On top of a ball launcher's base, one cover closes the case round two tubes and guides two rods. Everything is measured from the main column's axis, with y to the rear and heights from the floor, in mm.

1. It stands on the case's flat top, height 315, 60 wide, and is held by two M4 screws from above at y -65 and 50.
2. Fixed tubes pass through: 48 diameter at y 0, and 50 at y -186.
3. A 22 mm rod at y 90 slides 160 mm up and down and keeps the column from turning, against up to 1.6 N m. Its distance from the column may vary by 1.5 either way.
4. A 30 mm collar on that rod must stop against the deck at height 352.
5. A 6 mm stirring rod turns upright at 11 right, y -122.
6. Mains wiring lies in the case below.
7. 2,000 a year.

Four upright passages and a closed top make this a shell with long guides, moulded in flame-retardant ABS because mains wiring lies below. Walls are 2.5 mm, and the plan is 58 mm wide with a round front, just inside the case's edge.

The sliding rod meets 1.6 / 0.09 = 18 N sideways. Its guide is 21 mm long, from 352 to 373. It is a slot: close across the machine, where it stops the column from turning, and 3 mm longer fore and aft, so that a small error in spacing can't jam rod and column. The guide's lower end is the stop for the collar.

The stirring rod gets a 35 mm guide, which rises through a small round turret. Both guides taper by about half a degree so that the mould's pins draw out.

The tubes have 0.2 mm of room. The screws sit at the bottom of wells and clamp a 2.5 mm floor straight onto the case.

CAD program (CadQuery, mm):

```python
"""Deck."""

import math
import cadquery as cq

WALL = 2.5
DRAFT = 1
DEEP_DRAFT = 0.6
ROOT_R = 1.25
CLEAR = {2.9: 3.2, 3: 3.4, 3.5: 3.8, 4: 4.5, 5: 5.5, 6: 6.4}
CASE_TOP = 315
WELL_D = 12.5
WELL_BORE = 8.6
DECK_TOP, DECK_HALF, DECK_REAR, DECK_TAIL_R = 365, 29, 116, 14
DECK_SCREWS = [-65, 50]
STIR_SOCKET_D, STIR_SOCKET_TOP, STIR_GUIDE_END, ROD_COLLAR_TOP, ROD_GUIDE_END = 30, 385, 350, 373, 352
FEEDER_AT, NECK_Y = (-122, 210), -186
STIR_X = 11
STIR_D = 6
NECK_D = 50
LOWER_TUBE = (48, 1.3)
ROD = (22, 1.5)
ROD_Y = 90
ROD_FLOAT = 1.5


def plan(z, by=0):
    """The outline of the deck at level z, drawn in by so much."""
    half, rear, r = DECK_HALF - by, DECK_REAR - by, DECK_TAIL_R - by
    return (
        cq.Workplane("XY", origin=(0, 0, z))
        .moveTo(-half, NECK_Y)
        .threePointArc((0, NECK_Y - half), (half, NECK_Y))
        .lineTo(half, rear - r)
        .tangentArcPoint((half - r, rear), relative=False)
        .lineTo(r - half, rear)
        .tangentArcPoint((-half, rear - r), relative=False)
        .close()
    )


def slot(d, more, z):
    """A round of diameter d at the rod, drawn out along Y by so much."""
    return cq.Workplane("XY", origin=(0, ROD_Y, z)).slot2D(d + more, d, 90)


def boss(at, d, z0, z1, draft=DEEP_DRAFT):
    """A round boss, d across at z0, that narrows toward z1."""
    height, base, way = abs(z1 - z0), cq.Vector(*at, z0), cq.Vector(0, 0, math.copysign(1, z1 - z0))
    if draft:
        tip = d / 2 - height * math.tan(math.radians(draft))
        solid = cq.Solid.makeCone(d / 2, tip, height, base, way)
    else:
        solid = cq.Solid.makeCylinder(d / 2, height, base, way)
    return cq.Workplane(obj=solid)


def inset(draft):
    """How far the cavity's outline lies inside the shell's, BACK before its open end."""
    lean = math.radians(draft)
    return WALL / math.cos(lean) - BACK * math.tan(lean)


def around(at, reach, z0, z1):
    """Selects the edges centred near a place, between two levels."""
    x, y = at
    return cq.selectors.BoxSelector((x - reach, y - reach, z0 - 0.1), (x + reach, y + reach, z1 + 0.1))


BACK = WALL + 0.5
stirrer, under = (STIR_X, FEEDER_AT[0]), DECK_TOP - WALL
screws = [(0, y) for y in DECK_SCREWS]

# A moulded shell, open at the bottom, with a socket for the stirrer
deck = plan(CASE_TOP).extrude(DECK_TOP - CASE_TOP, taper=DEEP_DRAFT).faces(">Z").edges().fillet(2.8)
socket = boss(stirrer, STIR_SOCKET_D - 0.8, DECK_TOP - 1, STIR_SOCKET_TOP, DRAFT).faces(">Z").edges().fillet(2)
cavity = (
    plan(CASE_TOP - BACK, inset(DEEP_DRAFT))
    .extrude(under - CASE_TOP + BACK, taper=DEEP_DRAFT)
    .faces(">Z").edges().fillet(0.6)
)
socket_cavity = (
    boss(stirrer, STIR_SOCKET_D - 0.8 - 2 * inset(DRAFT), DECK_TOP - 1 - BACK, STIR_SOCKET_TOP - WALL, DRAFT)
    .faces(">Z").edges().fillet(0.6)
)
deck = deck.union(socket).cut(cavity).cut(socket_cavity)

# Guides for the stirrer and the rod
deck = deck.union(boss(stirrer, STIR_D + 5.5, STIR_SOCKET_TOP - 1, STIR_GUIDE_END))
for end in (ROD_GUIDE_END, ROD_COLLAR_TOP):
    deck = deck.union(slot(ROD[0] + 5.5, 2 * ROD_FLOAT, under + 1).extrude(end - under - 1, taper=DEEP_DRAFT))

# Hollow posts; the screw goes in at the top and bears on the floor
taper = 2 * (DECK_TOP - 1 - CASE_TOP) * math.tan(math.radians(DEEP_DRAFT))
for at in screws:
    deck = deck.union(boss(at, WELL_D + taper, DECK_TOP - 1, CASE_TOP))
for at in screws:
    deck = deck.cut(boss(at, WELL_BORE + taper, DECK_TOP + 1, CASE_TOP + WALL))
    deck = deck.cut(boss(at, CLEAR[4], CASE_TOP + WALL + 1, CASE_TOP - 1, 0))

# Rounds the roots of the walls that stand on the deck and under it
roots = around((0, ROD_Y), 16, under, DECK_TOP) + around(stirrer, 1, DECK_TOP, DECK_TOP)
for at in screws:
    roots = roots + around(at, 1, under, under)
deck = deck.edges(roots).fillet(ROOT_R)

deck = deck.cut(boss(stirrer, STIR_D + 0.85, STIR_GUIDE_END, STIR_SOCKET_TOP, 0.5))
deck = deck.cut(slot(ROD[0] + 0.6, 2 * ROD_FLOAT, ROD_GUIDE_END).extrude(ROD_COLLAR_TOP - ROD_GUIDE_END, taper=0.55))
deck = deck.cut(boss((0, NECK_Y), NECK_D + 0.2, DECK_TOP + 1, under - 0.5, 0))
deck = deck.cut(boss((0, 0), LOWER_TUBE[0] + 0.2, DECK_TOP + 1, under - 0.5, 0))

result = deck
```
